- One half of a narrow clamp that fixes equipment to a drone's square tubes, anywhere along them.
- Tube: aluminium, 60 x 60 mm, 3 mm outer corners, 1.2 mm wall. It must not be drilled or dented.
- Opposite half: has clearance holes for one M4 screw on each side, 38 mm from the tube's axis. The halves stay 2 mm apart, so the screws alone set the grip: they are tightened to 0.25 N m.
- Equipment: sits on a flat face 34 mm from the tube's axis, held by two M3 screws 20 mm to either side of the axis. The screws go in from the tube's side and must not touch it.
- Worst load: half of a 3 kg battery box hanging below, at ten times its weight on landing, or 150 N.
- 1,850 a year; outdoors.

A 1.2 mm tube wall gives way in the middle of its flats, but is stiff at its corners. The channel therefore has 5 mm corners against the tube's 3 mm ones. They touch on the diagonal, which centres the tube, and leave 0.6 mm free along the flats.

The part is 10 mm along the tube and 84 mm across. Its flanges are 9.5 mm thick, to give the M4 threads length; no nuts are needed. Above them, the walls are cut back to 3.4 mm. The floor is as thick, and its two M3 holes are countersunk from inside, so the heads lie 0.2 mm below the surface.

The M4 screws must get no more than their 0.25 N m. That pulls with about 310 N each, or 620 N a band, against the load of 150 N. The 2 N m that an M4 would usually get pulls with 2,500 N, 5.7 mm from the middle of a 3.4 mm wall: over 700 MPa, where 6061-T6 yields at 276 MPa. It would bend the part, and could dent the tube.

I mill it from 6061-T6 and anodise it. An extruded section cut into slices would suit the outline too, but needs a die before the first machine is sold.

The model, in CadQuery:

```python
"""Band saddle. The half of a band that is screwed to a controller, a box or a deck rail."""

import math
import cadquery as cq

LEAD_IN = 0.5
CLEAR = {3: 3.4, 4: 4.5, 5: 5.5}  # clearance holes by thread
SINK = {3: 7.1, 4: 9.4}  # countersinks for ISO 10642; the head lies 0.2 under the face
BEAM = 60
BEAM_R = 3
HALF = BEAM / 2
SPLIT, CRADLE_R = 2, 5
CRADLE = HALF + (CRADLE_R - BEAM_R) * (1 - math.sqrt(0.5))  # to the channel's floor and sides
BAND_WALL_Y = 34
CLAMP_FLOOR = 4
TAPPED_FLANGE = 9.5
CLAMP_W, CLAMP_BOLT_Y = 84, 38
BAND_L, BAND_FIX_Y = 10, 20
SIDES = (-1, 1)


def channel_block(length, width, floor):
    """The blank of a clamp half, with a lead-in for the beam."""
    low = SPLIT / 2
    side = [(CRADLE, CRADLE), (CRADLE, low + LEAD_IN), (CRADLE + LEAD_IN, low), (width / 2, low), (width / 2, HALF + floor)]
    return (
        cq.Workplane("YZ")
        .polyline(side + [(-y, z) for y, z in reversed(side)])
        .close()
        .extrude(length / 2, both=True)
        .edges("|X and >>Z[-2]")
        .fillet(CRADLE_R)
    )


def band_half(flange, hole_d):
    """A narrow clamp half, with one screw through the flange on each side."""
    flange_top = cq.Workplane("XY", origin=(0, 0, SPLIT / 2 + flange))
    above_flanges = flange_top.pushPoints([(0, s * (BAND_WALL_Y + HALF / 2)) for s in SIDES]).box(
        BAND_L, HALF, BEAM, centered=(True, True, False)
    )
    return (
        channel_block(BAND_L, CLAMP_W, CLAMP_FLOOR)
        .cut(above_flanges)
        .copyWorkplane(flange_top)
        .pushPoints(clamp_bolts([0], CLAMP_BOLT_Y))
        .hole(hole_d)
    )


def clamp_bolts(along, across):
    return [(x, s * across) for x in along for s in SIDES]


saddle = (
    band_half(TAPPED_FLANGE, 4)  # M4
    .copyWorkplane(cq.Workplane(cq.Plane(origin=(0, 0, CRADLE), xDir=(1, 0, 0), normal=(0, 0, -1))))
    .pushPoints([(0, s * BAND_FIX_Y) for s in SIDES])
    .cskHole(CLEAR[3], SINK[3], 90, depth=CLAMP_FLOOR)
)

result = saddle
```
